Two depth cameras and a small speaker look out of the leading side of a guide robot, through openings in a fixed cover. They need a carrier on the mast. The datum is the floor under the robot's centre; y points the way it drives.

Two mast posts, 30 wide, stand at x = ±115 with their faces at y = 90. Each has a T-slot up its middle, which takes M5 nuts at any height. A plate lies across the post tops, its underside at z = 1,325.

The backs of all three units belong at y = 140. The cameras are 90 wide and 25 high, at z = 1,257 and 1,199, with M3 threads at x = ±22.5. The speaker is 52 square, at z = 1,125, with M3 threads at x = ±18. Each weighs about 75 g.

Heights must come right without measuring, because the cover's openings are only 21 high. Below z = 1,000 the posts are taken. 20 a year.

Sliding nuts leave the height free, and the cover's openings don't forgive that. So two ears, as wide as the posts, reach up from the bracket to the plate over the mast. Push the bracket up until they touch, tighten the screws, and the cameras are at their height.

The rest is a hat section in 2 mm aluminium, 190 high. Its flanges lie on the posts at y = 90 and its face stands at 140, where the units belong. The folded sides make it stiff, and the load is only about 2 N.

The face is 104 wide. Outer bend radii of 4 leave 96 flat, enough for a 90 mm camera to lie true. The units are screwed on from behind through 3.4 holes, before the bracket goes onto the mast.

Four M5 screws, at z = 1,110 and 1,260, hold it to the posts. Laser cutting puts all holes in one blank, so camera spacing doesn't depend on the bends.

The part in CadQuery (millimetres):

```python
"""Camera bracket. Two ears reach up to the top plate, and set its height."""

import cadquery as cq

NECK_Z = 1329
CAMERA_Z = (1257, 1199)
VOICE_Z = 1125
SHEET = 2
BEND_R = 2
CLEAR = {3: 3.4, 4: 4.5, 5: 5.5, 6: 6.6, 8: 9, 10: 10.5}
CAMERA_HOLES = [(-22.5, 0), (22.5, 0)]
POST = 30
POST_X = 115
POST_Y = (-25, 75)
TOP_PLATE = (330, 230, 4)
MAST_SIDE = POST_X + POST / 2
MAST_BACK = POST_Y[1] + POST / 2
CAMERA_BRACKET_Z, CAMERA_BRACKET_W, CAMERA_BRACKET_Y, CAMERA_SCREW_Z = (1090, 1280), 104, 140, (1110, 1260)
VOICE_SCREWS = [(-18, 0), (18, 0)]
HANDS = (-1, 1)


def both(points):
    """Points and their mirror images across the centre plane."""
    return [(hand * x, y) for hand in HANDS for x, y in points]


def about(centre, points):
    return [(centre[0] + x, centre[1] + y) for x, y in points]


def at(points):
    """A test for upright edges that stand on any of the points."""
    return lambda e: any(abs(e.Center().x - x) < 0.01 and abs(e.Center().y - y) < 0.01 for x, y in points)


x, top = CAMERA_BRACKET_W / 2 - SHEET, CAMERA_BRACKET_Y - SHEET
line = [(-MAST_SIDE, MAST_BACK), (-x, MAST_BACK), (-x, top), (x, top), (x, MAST_BACK), (MAST_SIDE, MAST_BACK)]
other = [
    (MAST_SIDE, MAST_BACK + SHEET),
    (x + SHEET, MAST_BACK + SHEET),
    (x + SHEET, CAMERA_BRACKET_Y),
    (-x - SHEET, CAMERA_BRACKET_Y),
    (-x - SHEET, MAST_BACK + SHEET),
    (-MAST_SIDE, MAST_BACK + SHEET),
]
inner_bends = both([(x, top), (x + SHEET, MAST_BACK + SHEET)])
outer_bends = both([(x, MAST_BACK), (x + SHEET, CAMERA_BRACKET_Y)])

part = (
    cq.Workplane("XY", origin=(0, 0, CAMERA_BRACKET_Z[0]))
    .polyline(line + other)
    .close()
    .extrude(CAMERA_BRACKET_Z[1] - CAMERA_BRACKET_Z[0])
    .edges("|Z")
    .filter(at(inner_bends))
    .fillet(BEND_R)
    .edges("|Z")
    .filter(at(outer_bends))
    .fillet(BEND_R + SHEET)
)

ears = (
    cq.Workplane("XY", origin=(0, 0, CAMERA_BRACKET_Z[1]))
    .pushPoints(both([(POST_X, MAST_BACK + SHEET / 2)]))
    .rect(POST, SHEET)
    .extrude(NECK_Z - TOP_PLATE[2] - CAMERA_BRACKET_Z[1])
)

mast_holes = (
    cq.Workplane("XZ", origin=(0, MAST_BACK + SHEET, 0))
    .pushPoints(both([(POST_X, z) for z in CAMERA_SCREW_Z]))
    .circle(CLEAR[5] / 2)
    .extrude(SHEET)
)

front_holes = (
    cq.Workplane("XZ", origin=(0, CAMERA_BRACKET_Y, 0))
    .pushPoints([p for z in CAMERA_Z for p in about((0, z), CAMERA_HOLES)] + about((0, VOICE_Z), VOICE_SCREWS))
    .circle(CLEAR[3] / 2)
    .extrude(SHEET)
)

result = part.union(ears).cut(mast_holes).cut(front_holes)
```
